A 19 kg servo motor has to stand upright over a gear case, and this part joins the two. Measure from the motor's axis and the top of the case's steel cover, z 0.

The cover has a Ø82 locating bore and four M8 threads on Ø98, at 45°. The motor has a 180 mm square flange, a Ø114.3 pilot 3.5 mm high, four M12 screws on Ø200 at 45°, and a Ø35 shaft 79 mm long. The pinion on that shaft has a Ø66 toothed end, which must go in and out with the motor. Its Ø50 hub ends at z 49.5 and should grip at least 50 mm of shaft.

A column flange 19.5 mm high comes to within 72 mm of the axis on one side. Motor torque peaks near 29 N·m. Grease can reach the inside; the motor has its own oil seal on the shaft. We build 200 a year.

Two different bolt patterns and a large clear bore decide the shape: a round neck with a square top, milled from a block of 6061. At 200 a year a casting would still need all the same faces machined.

The Ø72 bore passes the Ø66 pinion with 3 mm all round. The neck is Ø128, which leaves 8 mm to the column flange. Its square top is 18 mm thick and starts at z 47, so it overhangs that flange freely.

A height of 65 mm puts the shaft's end at z −14. The hub then grips 63.5 mm of shaft, and 12 mm stays free between hub and motor pilot.

The M8 screws run the full length of the neck, with their heads sunk in the floor of the motor's 5 mm deep seat, so the pilot covers them. A 5 mm spigot, 0.04 mm under the bore, centres the neck on the cover. Neither it nor the motor's pilot holds grease, so the flat joints to the cover and to the motor are both made with liquid sealant.

The part in FreeCAD (millimetres):

```python
"""Motor neck."""

import math
import FreeCAD as App
import Part
from FreeCAD import Vector

LEAD_IN = 1
CLEAR = {3: 3.4, 4: 4.5, 5: 5.5, 6: 6.6, 8: 9, 10: 11, 12: 13.5, 16: 17.5, 20: 22}
SINK = {4: 8, 5: 10, 6: 11, 8: 14, 10: 18, 12: 20, 16: 26}
DOWN = Vector(0, 0, -1)


def ring(pcd, count, start=0):
    """Points on a pitch circle."""
    turns = [math.radians(start + 360 * k / count) for k in range(count)]
    return [(pcd / 2 * math.cos(t), pcd / 2 * math.sin(t)) for t in turns]


def level(points, z):
    return [Vector(x, y, z) for x, y in points]


def drilled(d, depth, spots):
    return [Part.makeCylinder(d / 2, depth, p, DOWN) for p in spots]


def counterbored(m, points, top, thickness, sunk):
    """Clearance holes for socket screws, and the counterbores for their heads."""
    spots = level(points, top)
    return drilled(CLEAR[m], thickness, spots) + drilled(SINK[m], sunk, spots)


SERVO_180 = {"frame": 180, "pilot": 114.3, "pcd": 200, "bolt": 12}
NECK_ROUND, NECK_HIGH, NECK_FLANGE, NECK_BORE, NECK_SPIGOT, NECK_PCD = 128, 65, 18, 72, 82, 98
SPIGOT_HIGH, SPIGOT_PLAY = 5, 0.04
NECK_TOP = Vector(0, 0, NECK_HIGH)
NECK_HOLES = [
    # pinion way
    *drilled(NECK_BORE, NECK_HIGH + SPIGOT_HIGH, [NECK_TOP]),
    # motor seat
    *drilled(SERVO_180["pilot"], SPIGOT_HIGH, [NECK_TOP]),
    Part.makeCone(SERVO_180["pilot"] / 2 + LEAD_IN, SERVO_180["pilot"] / 2, LEAD_IN, NECK_TOP, DOWN),
    # neck screws
    *counterbored(8, ring(NECK_PCD, 4, 45), NECK_HIGH - SPIGOT_HIGH, NECK_HIGH - SPIGOT_HIGH, 9),
    # motor screws
    *drilled(SERVO_180["bolt"], NECK_FLANGE, level(ring(SERVO_180["pcd"], 4, 45), NECK_HIGH)),
]


def turned(profile):
    """A round piece, from the corners (diameter, z) of its half section."""
    points = [Vector(d / 2, 0, z) for d, z in profile]
    face = Part.Face(Part.makePolygon(points + points[:1]))
    return face.revolve(Vector(0, 0, 0), Vector(0, 0, 1), 360)


def spigot(d):
    """A locating spigot under z = 0, with its play and its lead-in."""
    d -= SPIGOT_PLAY
    return turned([(0, 0), (0, -SPIGOT_HIGH), (d - 2 * LEAD_IN, -SPIGOT_HIGH), (d, LEAD_IN - SPIGOT_HIGH), (d, 0)])


NECK_CORNER = 10

frame = SERVO_180["frame"]
flange = Part.makeBox(frame, frame, NECK_FLANGE, Vector(-frame / 2, -frame / 2, NECK_HIGH - NECK_FLANGE))
upright = [e for e in flange.Edges if e.BoundBox.ZLength > NECK_FLANGE / 2]
flange = flange.makeFillet(NECK_CORNER, upright)

neck = flange.fuse(Part.makeCylinder(NECK_ROUND / 2, NECK_HIGH))
neck = neck.fuse(spigot(NECK_SPIGOT)).removeSplitter()
for hole in NECK_HOLES:
    neck = neck.cut(hole)

result = neck.removeSplitter()
Part.show(result)
```
